Base of a round floor-cleaning robot; 50,000 a year. Datum: wheel axis and floor; x rearward, z up, mm.
- Top shell: inside radius 162.6; eight screws from below at (−115, ±72), (−52, ±73), (66, ±122), (122, ±88), seats z 58.
- Wheel hoods: screws at (−74.5, ±96) and (32, ±96), z 22; (48, ±113), z 29.
- Caster: 4 mm stem at x −127.5, fork 35.6 across, top z 30.
- Brush roller frame: 6 mm trunnions at x −52, z 36, y ±54.6; works through the floor, x −46 to 26.
- Battery: 134 × 37 × 37, from below, centred on x −82.75, y 2.5.
- Side-brush motors: 25 across, at (−99, ±96).
- Dust bin: foot z 21, front x 24.2, pushed forward by a gasket.
- Mop tank: top z 17.8, from x 49 back, but below z 8.9 from x 40.7; 6 mm pegs at (80, ±110), hooks at (64.5, ±139), air seal for a 6 mm spigot at (94, −26).
- Bumper: slides 4 back; six 4.8 mm bosses reach down through the plate on radius 160.5, at 107, 132, 165, 195, 228 and 253° from x; stops at (−30, ±156); springs at y ±88 and switch pushers at y ±64, all at z 32.
- Sensors, pump, duct, board: anywhere free.
- Carries 35 N; slides over 8 mm sills.

One moulding carries wheels, caster and brush, so their places depend on one tool. It is injection moulded in ABS with 2.4 mm floors.

Two floor levels follow from the neighbours. Under the front and middle a tray reaches down to z 11, and its nose is bevelled at 45° to ride up on a sill. Behind x 47 the floor stays at z 18.6, which leaves 0.8 over the mop tank.

The battery goes into a bay 144 × 39.5 and 38.5 deep, open below. The caster's stem turns in a plain 4.2 bore, 10 long. Hollow cones rise to the shell's seats at z 58 and take the screws' heads inside, at z 55.6, so short screws do. The trunnions drop into saddles that are open at the top.

Everything draws straight up or down. Even the two stops that hold the bin back, which overhang the roller's opening, are formed without slides: lugs of the mould reach up under them, on faces that lean 3°. At the nose the wall of the caster's well is cut back flush with the bevel: whole, it would come out through it, at z 13.4 by 0.8, and by 1.7 with the radius at its root, and hook over the mould. The cut leaves 1.4 of wall at that height. The seats of the bumper's springs are cut back too, flush with the tray's side: their corners at x −120, y ±93.5 would come out through it by 0.6 at z 13.4 and narrow upward, so they would hook as well, though by less than 0.1.

The part in CadQuery (millimetres):

```python
"""Chassis."""

from math import atan2, cos, degrees, hypot, radians, sin, tan
import cadquery as cq

WALL, THIN, RIB = 2.4, 2, 1.6
DRAFT, FINE, SHUT = 1, 0.6, 3  # degrees; FINE on deep walls, SHUT where the halves of a mould shut on each other
COVE, THIN_COVE = 1.2, 0.9  # the radii of inside corners between walls
RUN = 0.2
BOSS, PILOT, CLEAR = 6, 2.4, 3.2  # for 2.9 thread-forming screws
SMALL_BOSS = 4.8
SMALL_PILOT = 1.8
SIDES = (-1, 1)  # left, right
R = 165
SPEAKER_ANGLE = -57
LATCH_X = 64.5
BRUSH_X = -99
BRUSH_Y = 96
BELLY, PLATE, PLATE_R = 11, 21, 162
FLOOR = BELLY + WALL
UNDER_PLATE = PLATE - WALL
TRAY_R, TRAY_X, TRAY_END, RAMP_R, RAMP_H = 158, 7.5, 47, 200, 5.5
BAY_X0, BAY_X1, BAY_Y, BAY_TOP, BAY_LEAD = -102.5, -63, 72, 49.5, (-85, -67.4)
PACK_PLUG = (20, 5.8)  # JST XH, 7 poles; it passes through the bay's roof
PACK_L = 134
PACK_Y = 2.5
TOWER_TOP = 58
both = lambda *places: [(x, s * y) for x, y in places for s in SIDES]
TOWERS = both((-115, 72), (-52, 73), (66, 122), (122, 88))
COVER_SCREWS = both((-70, 79), (-107.8, 44))
BOARD_Z = 57
BOARD_SCREWS = [(-116, 0), *both((-116, 50), (-76, 49))]
PAD_X = -113
PAD_Y = 28
PAD_W = 14
PAD_TAB = 6
STRIP_T = 0.4
EAR_Z = 22
EAR_REACH = 9
CLIFFS = [(-133.5, -46, 18), (-133.5, 46, -18), (-82, -118, 90), (-82, 118, -90)]  # x, y, the way the ear points
REED_Z, REEDS = 28, [(66, 92.5, 0), (100, -104, 180)]  # bin, mop
PUMP_AT, PUMP_EARS, PUMP_Z = (106, -61), 24, 30
AIR_PORT = (94, -26)
SPIGOT_D = 6
SPIGOT_TIP = 13.7
NIPPLE_TOP = 30
SPEAKER_EARS = both((147, 7))
SPEAKER_EAR_Z = 44
TANK_PEGS = both((80, 110))
FORKS = ((-30, -149, FLOOR, 2.8), (30, -149, FLOOR, 2.8), (53, 96, PLATE, 5.6))  # that hold the leads: x, y, root, width of the slot
FORK_SLOT_Z, FORK_TIP_Z = 38, 52
TRAVEL = 4
BUMPER_BOSS_R = 160.5
BUMPER_BOSS_ANGLES = (107, 132, 165, 195, 228, 253)
STOP_X, STOP_Y, YAW = -30, 156, 0.75  # struck off centre, it yaws so many degrees about the far stop
RETURN_Y = 88
RETURN_Z = 32
RETURN_X1 = -114
RETURN_D = 6.2
SWITCH_HOLES = 6.5
SWITCH_HOLE_X = 4.8
SWITCH_HOLE = 2.3
BUMP_X, BUMP_Y, BUMP_Z = -133, 64, 29
CASE_Y = 125
TYRE_OPENING = (-38, 37, 103.9, 125.5)  # in the floor, x and y; the tyre swings forward as it drops
HOOD_FEET = ((-74.5, 22, -29), (32, 22, -29), (48, 29, -12))  # x, seat height, distance outward from CASE_Y
CASTER_X, CASTER_WELL, CASTER_ROOF, CASTER_TOP = -127.5, 18.5, 30, 40
STEM_D = 4
FRAME_PIVOT = (-52, 36)
FRAME_Y1 = 90
FRAME_LOW = 6
SINK = 2.5
FRAME_FRONT = -30
LEDGE = 1.2
ARM_Y, TRUNNION_D, SADDLE_Y, CAP_SCREW_Y = 50, 6, 54.6, 62.5
OPENING_X = -46
BIN_X0 = 23.2
BIN_TOP = 79.5
SEAT_Y, BIN_STOP_W, BIN_STOP_T, BIN_STOP_TOP, OPENING_END = 72, 10, 2, 26, 26  # the ribs under the bin, the stops that hold it against its gasket, and the end of the floor's opening
DUCT_PEGS = [(90.6, -12.3), (90.6, 71.3), (133.6, 71.3)]
LATCH_HOOK_Y = 139
LATCH_TRAVEL = 1.8


def polar(radius, angle, centre=(0, 0)):
    return centre[0] + radius * cos(radians(angle)), centre[1] + radius * sin(radians(angle))


def swung(point, centre, angle):
    dx, dy = point[0] - centre[0], point[1] - centre[1]
    return polar(hypot(dx, dy), degrees(atan2(dy, dx)) + angle, centre)


def lean(height, draft=FINE):
    return height * tan(radians(draft))


BIN_STOP_X = BIN_X0 + lean(BIN_TOP - BIN_STOP_TOP + 1, DRAFT)
BUMP_SCREWS, BUMP_PEGS = (both((BUMP_X + SWITCH_HOLE_X, BUMP_Y + s * SWITCH_HOLES / 2)) for s in SIDES)
ARM_SLOPE_X = FRAME_FRONT - LEDGE  # the arms' lower edges rise from here at 45 degrees
SINK_STOP_X = OPENING_X - 0.6
SINK_STOP_Z = (lambda x, z: z + (x - SINK_STOP_X) * tan(radians(45 + SINK)))(*swung((ARM_SLOPE_X, FRAME_LOW), FRAME_PIVOT, -SINK))
SADDLE_TOP = FRAME_PIVOT[1] + (TRUNNION_D + RUN) / 2
BUMPER_BOSSES = [polar(BUMPER_BOSS_R, a) for a in BUMPER_BOSS_ANGLES]
SPEAKER_POSTS = [swung(at, (0, 0), SPEAKER_ANGLE) for at in SPEAKER_EARS]
PUMP_POSTS = [(PUMP_AT[0], PUMP_AT[1] + s * PUMP_EARS) for s in SIDES]
ears = lambda sensors: [polar(EAR_REACH, a, (x, y)) for x, y, a in sensors]


def disc(d, *places):
    return cq.Sketch().push(list(places) or [(0, 0)]).circle(d / 2)


def tile(w, h, *places, corner=0):
    sketch = cq.Sketch().push(list(places) or [(0, 0)]).rect(w, h)
    return sketch.reset().vertices().fillet(corner) if corner else sketch


def oblong(x0, x1, y0, y1, corner=0):
    return tile(abs(x1 - x0), abs(y1 - y0), ((x0 + x1) / 2, (y0 + y1) / 2), corner=corner)


def tray_outline(inset=0):
    """A disc that ends straight at the back."""
    return disc(2 * (TRAY_R - inset), (TRAY_X, 0)).reset().push([(TRAY_END - inset - 250, 0)]).rect(500, 500, mode="i")


mirrored = lambda solid: solid.mirror("XZ", union=True)


def prism(sketch, z0, z1, draft=0):
    """The sketch at z0, drawn out to z1; with draft it narrows on the way."""
    solid = cq.Workplane().placeSketch(sketch).extrude(abs(z1 - z0), taper=draft)
    if z1 < z0:
        solid = solid.mirror("XY")
    return solid.translate((0, 0, z0))


def hollow(sketch, z0, z1, draft, radius):
    """The room of a pocket whose floor runs into its walls with a radius."""
    return prism(sketch, z0, z1, draft).faces(">Z").edges().fillet(radius)


def level(z, x0=-200, x1=200, y0=-200, y1=200):
    """Selects the edges that lie on that level, within x0 to x1 and y0 to y1."""
    return cq.selectors.BoxSelector((x0, y0, z - 0.1), (x1, y1, z + 0.1), boundingbox=True)


def standing(sketch, z0, z1, draft, root, top=0):
    """A prism with a radius at its root, and one round its top."""
    ground = cq.Workplane().box(500, 500, 10).translate((0, 0, z0 - 5))
    post = prism(sketch, z0, z1, draft)
    if top:
        post = post.faces(">Z").edges().fillet(top)
    return ground.union(post).edges(level(z0)).fillet(root).cut(ground)


def turned(*profile):
    """A solid of revolution about Z from (radius, z) corners."""
    return cq.Workplane("XZ").polyline(profile).close().revolve(360, (0, 0), (0, 1))


def put(solid, places):
    return cq.Workplane().pushPoints(places).eachpoint(lambda at: solid.val().moved(at))


def bosses(body, places, root, tip, small=False, depth=9):
    """Screw bosses with a cored pilot hole and its lead-in."""
    outer, hole = (SMALL_BOSS if small else BOSS) / 2, (SMALL_PILOT if small else PILOT) / 2
    post = turned((0, root), (outer + lean(tip - root), root), (outer, tip), (0, tip))
    core = turned((0, tip), (hole + 0.3, tip), (hole, tip - 0.4), (hole - lean(depth), tip - depth), (0, tip - depth))
    return body.union(put(post, places)).cut(put(core, places))


def towers(body, places, foot):
    """Hollow cones that take a screw from below, with its seat at the top."""
    tall, under = TOWER_TOP - foot, TOWER_TOP - WALL
    cones = standing(disc(2 * (4.9 + lean(tall - WALL, DRAFT)), *places), foot + WALL, TOWER_TOP, DRAFT, THIN_COVE)
    core = turned((0, foot), (3.2 + lean(tall, DRAFT), foot), (3.2, under), (CLEAR / 2, under), (CLEAR / 2, TOWER_TOP), (0, TOWER_TOP))
    return body.union(cones).cut(put(core, places))


def nose_ramp(level, inset=0):
    """A cone that bevels the tray's nose at 45 degrees, so that it rides up on to a sill."""
    foot = RAMP_R - RAMP_H - inset
    cone = turned((0, level), (foot, level), (foot + PLATE + 1 - level, PLATE + 1), (0, PLATE + 1))
    return cone.translate((TRAY_X - TRAY_R + RAMP_R, 0, 0))


def within_tray(solid):
    """The solid, cut back to inside the tray's wall, so that it does not come out through its side or its bevel and hook over the mould."""
    inside = prism(disc(2 * (TRAY_R - 1), (TRAY_X, 0)), PLATE - 1, BELLY, 5).intersect(nose_ramp(BELLY, 1))
    return solid.cut(prism(tile(500, 500), BELLY, PLATE - 1).cut(inside))


def bin_stop_rooms():
    """The room of each of the bin's stops, and under it down to the belly."""
    front = BIN_STOP_X - BIN_STOP_T - lean(PLATE - BELLY, SHUT)
    return mirrored(prism(oblong(front, OPENING_END + 2 * THIN, SEAT_Y - BIN_STOP_W / 2, SEAT_Y + BIN_STOP_W / 2), BELLY, BIN_STOP_TOP, SHUT))


def bin_stops():
    """They reach out over the roller's opening, and stand before the bin's foot. Their undersides slope, clear of the roller's guard, which rises with its frame."""
    x, foot, step, top = BIN_STOP_X, OPENING_END + THIN, PLATE - 0.4, BIN_STOP_TOP
    section = [(OPENING_END, FLOOR), (foot, FLOOR), (foot - 0.1, step), (x + 0.1, step), (x, top - 1), (x - 1, top), (x - 3, top), (x - 3, PLATE)]
    side_view = cq.Workplane("XZ").polyline(section).close().extrude(R, both=True)
    return bin_stop_rooms().intersect(side_view)


# Plate, the wall of the exhaust chamber, and the tray
body = prism(disc(2 * PLATE_R), UNDER_PLATE, PLATE).intersect(prism(disc(2 * PLATE_R, (TRAVEL + 0.4, 0)), UNDER_PLATE, PLATE))
chamber = (
    cq.Sketch()
    .polygon([(123, -19), (123, -57), (149, -57), (149, -54.8), (125.2, -54.8), (125.2, -19), (123, -19)])
    .vertices(cq.selectors.NearestToPointSelector((123, -57, 0)))
    .fillet(3.4)
    .reset()
    .vertices(cq.selectors.NearestToPointSelector((125.2, -54.8, 0)))
    .fillet(COVE)
)
body = body.union(prism(chamber, PLATE, 66, FINE)).edges(level(PLATE, 122, 150, -58, -18)).fillet(COVE)
body = body.union(prism(tray_outline(), UNDER_PLATE, BELLY, 5).intersect(nose_ramp(BELLY)))
body = body.edges(level(UNDER_PLATE, -151, TRAY_END + 1, -TRAY_R - 1, TRAY_R + 1)).fillet(COVE)
tray = prism(tray_outline(2.2), PLATE, FLOOR, 5).faces("<Z").edges().fillet(COVE).intersect(nose_ramp(FLOOR, 1))
body = body.cut(tray)
body = body.cut(prism(disc(25.6, *both((BRUSH_X, BRUSH_Y))), PLATE, FLOOR, DRAFT))  # room for the side brushes' motors

# Notches in which the bumper's bosses and stops run
for x, y in BUMPER_BOSSES:
    sway = lean(STOP_X - x, YAW)
    x0, x1, width = x - 30, x + TRAVEL + 0.2 - sway, SMALL_BOSS + 0.7 + 2 * sway
    notch = cq.Workplane(origin=((x0 + x1) / 2, y, UNDER_PLATE - COVE)).slot2D(x1 - x0 + width, width).extrude(WALL + COVE)
    body = body.cut(notch)
body = body.cut(mirrored(prism(oblong(STOP_X, STOP_X + 2 * TRAVEL, STOP_Y - RUN, R), UNDER_PLATE - COVE, PLATE)))

# Battery bay and caster well
body = body.union(standing(oblong(BAY_X0 - WALL, BAY_X1 + WALL, -BAY_Y - WALL, BAY_Y + WALL, 4), FLOOR, BAY_TOP + WALL, DRAFT, COVE, THIN))
body = body.union(within_tray(standing(disc(2 * (CASTER_WELL + 2.2), (CASTER_X, 0)), FLOOR, CASTER_ROOF + WALL, DRAFT, THIN_COVE, THIN)))
body = body.union(prism(disc(STEM_D + 4.4, (CASTER_X, 0)), CASTER_ROOF + WALL, CASTER_TOP, DRAFT))
body = body.cut(hollow(oblong(BAY_X0, BAY_X1, -BAY_Y, BAY_Y, 2), BELLY, BAY_TOP, DRAFT, COVE))
body = body.cut(hollow(disc(2 * CASTER_WELL, (CASTER_X, 0)), BELLY, CASTER_ROOF, DRAFT, COVE))
body = body.cut(prism(disc(STEM_D + RUN, (CASTER_X, 0)), CASTER_ROOF, CASTER_TOP))
for x in (-98.4, -71.6):
    for s in SIDES:
        body = body.union(prism(oblong(x - RIB / 2, x + RIB / 2, PACK_Y + s * (PACK_L / 2 + 0.6), s * (BAY_Y + 1.2)), BAY_TOP, BELLY + 12, FINE))
body = body.cut(prism(tile(PACK_PLUG[0] + 2, PACK_PLUG[1] + 1.6, BAY_LEAD, corner=1), BAY_TOP - COVE, BAY_TOP + WALL))

# Towers for the top shell
body = towers(body, [t for t in TOWERS if t[0] < TRAY_END], BELLY)
body = towers(body, [t for t in TOWERS if t[0] > TRAY_END], UNDER_PLATE)

# Saddles of the roller frame, and the posts on which its arms stop when it sinks
px, pz = FRAME_PIVOT
body = body.union(mirrored(prism(tile(11.4, 3.4, (px, SADDLE_Y)), FLOOR, SADDLE_TOP, FINE)))
stop_x = SINK_STOP_X + lean(SINK_STOP_Z - FLOOR)
body = body.union(mirrored(prism(oblong(stop_x - WALL, stop_x, ARM_Y - 2.5, SADDLE_Y - 1), FLOOR, SINK_STOP_Z, FINE)))
body = body.union(mirrored(prism(oblong(px - 1, px + 1, SADDLE_Y, CAP_SCREW_Y - 2), FLOOR, pz - 5, FINE)))
seat_r = (TRUNNION_D + RUN) / 2
trunnion_slot = (
    cq.Workplane("XZ")
    .moveTo(px - seat_r, pz + 8)
    .lineTo(px - seat_r, pz)
    .threePointArc((px, pz - seat_r), (px + seat_r, pz))
    .lineTo(px + seat_r, pz + 8)
    .close()
    .extrude(SADDLE_Y + 3, both=True)
)
body = body.cut(trunnion_slot)

# Seats of the bumper's springs and switches
cheek = RETURN_D / 2 + 0.6
mouth, back = RETURN_X1 - 6, RETURN_X1 - lean(RETURN_Z - FLOOR)
cradle = [
    (mouth, RETURN_Y - cheek - 1.8),
    (RETURN_X1 + 1.8, RETURN_Y - cheek - 1.8),
    (RETURN_X1 + 1.8, RETURN_Y + cheek + 1.8),
    (mouth, RETURN_Y + cheek + 1.8),
    (mouth, RETURN_Y + cheek + 0.8),
    (RETURN_X1 - 3, RETURN_Y + cheek),
    (back, RETURN_Y + cheek),
    (back, RETURN_Y - cheek),
    (RETURN_X1 - 3, RETURN_Y - cheek),
    (mouth, RETURN_Y - cheek - 0.8),
]
body = body.union(within_tray(mirrored(prism(cq.Sketch().polygon([*cradle, cradle[0]]), FLOOR, RETURN_Z + 6, FINE))))
body = body.union(prism(disc(3.4, *BUMP_PEGS), FLOOR, BUMP_Z, FINE))
body = body.union(prism(disc(SWITCH_HOLE - 0.1, *BUMP_PEGS), BUMP_Z, BUMP_Z + 3))
body = bosses(body, BUMP_SCREWS, FLOOR, BUMP_Z, True)

# Ribs: the bin's seat, and stiffeners
body = body.union(mirrored(prism(oblong(OPENING_END + 1, TRAY_END - 1, SEAT_Y - RIB / 2, SEAT_Y + RIB / 2), FLOOR, PLATE, DRAFT)))
for y in (-25, 0, 25):
    body = body.union(prism(oblong(BAY_X1 + 1, OPENING_X - 2, y - 0.8, y + 0.8), FLOOR, PLATE, DRAFT))
body = body.union(prism(disc(3, *DUCT_PEGS), PLATE, PLATE + 3, 3))
for x, y, root, slot in FORKS:
    body = body.union(prism(tile(WALL, slot + 4.4, (x, y)), root, FORK_TIP_Z, FINE))
    body = body.cut(prism(tile(4, slot + 0.3, (x, y)), FORK_TIP_Z, FORK_SLOT_Z, FINE))

# Air nipple above the plate, and its spigot below
nipple = turned((0, SPIGOT_TIP), (SPIGOT_D / 2 - 0.5, SPIGOT_TIP), (SPIGOT_D / 2 - 0.05, SPIGOT_TIP + 0.8), (SPIGOT_D / 2, UNDER_PLATE), (2.2, PLATE), (2, NIPPLE_TOP), (0, NIPPLE_TOP))
body = body.union(put(nipple, [AIR_PORT]))
body = body.cut(prism(disc(2.3, AIR_PORT), NIPPLE_TOP, SPIGOT_TIP, FINE))

# Screw bosses
body = bosses(body, BOARD_SCREWS[:1], CASTER_ROOF + WALL, BOARD_Z, True)
body = bosses(body, BOARD_SCREWS[1:3], FLOOR, BOARD_Z, True, 12)
body = bosses(body, BOARD_SCREWS[3:], BAY_TOP + WALL, BOARD_Z, True, 6)
body = bosses(body, ears(CLIFFS), FLOOR, EAR_Z, True, 8)
body = bosses(body, ears(REEDS), PLATE, REED_Z, True, 7)
body = bosses(body, PUMP_POSTS, PLATE, PUMP_Z, True)
body = bosses(body, SPEAKER_POSTS, PLATE, SPEAKER_EAR_Z, True, 12)
body = bosses(body, both((px, CAP_SCREW_Y)), FLOOR, SADDLE_TOP, depth=16)
for (x, height, z), root in zip(HOOD_FEET, (FLOOR, FLOOR, PLATE)):
    body = bosses(body, both((x, CASE_Y + z)), root, height, depth=8.5)
body = body.union(prism(disc(BOSS + 0.4, *COVER_SCREWS), FLOOR, PLATE, DRAFT))
body = body.cut(prism(disc(PILOT, *COVER_SCREWS), BELLY, PLATE, FINE))

# Openings in the floor
through = (BELLY, FLOOR + THIN_COVE)
body = body.cut(prism(oblong(OPENING_X, OPENING_END, -99.6, FRAME_Y1 + 3.5, 2), *through))
body = body.cut(mirrored(prism(oblong(*TYRE_OPENING, 1.5), *through)))
body = body.cut(mirrored(prism(oblong(-50, 24, 123.5, 143.5, 2.5), *through)))
for x, y, a in CLIFFS:
    body = body.cut(prism(tile(5.4, 13.4, corner=1), *through).rotate((0, 0, 0), (0, 0, 1), a).translate((x, y, 0)))
body = body.cut(prism(disc(7.3, *both((BRUSH_X, BRUSH_Y))), *through))
body = body.cut(prism(disc(CLEAR, *both(*((BRUSH_X, BRUSH_Y + s * 8.5) for s in SIDES))), *through))
body = body.cut(prism(tile(PAD_TAB + RUN, 1.2, *both(*((PAD_X, PAD_Y + s * (PAD_W - STRIP_T) / 2) for s in SIDES))), *through))
body = body.cut(mirrored(prism(oblong(LATCH_X - 5.4, LATCH_X + 5.4, LATCH_HOOK_Y - LATCH_TRAVEL - 0.6, LATCH_HOOK_Y + 2.4), UNDER_PLATE, PLATE)))
body = body.cut(prism(disc(6.3, *TANK_PEGS), UNDER_PLATE, PLATE))
body = body.union(bin_stops())

result = body
```
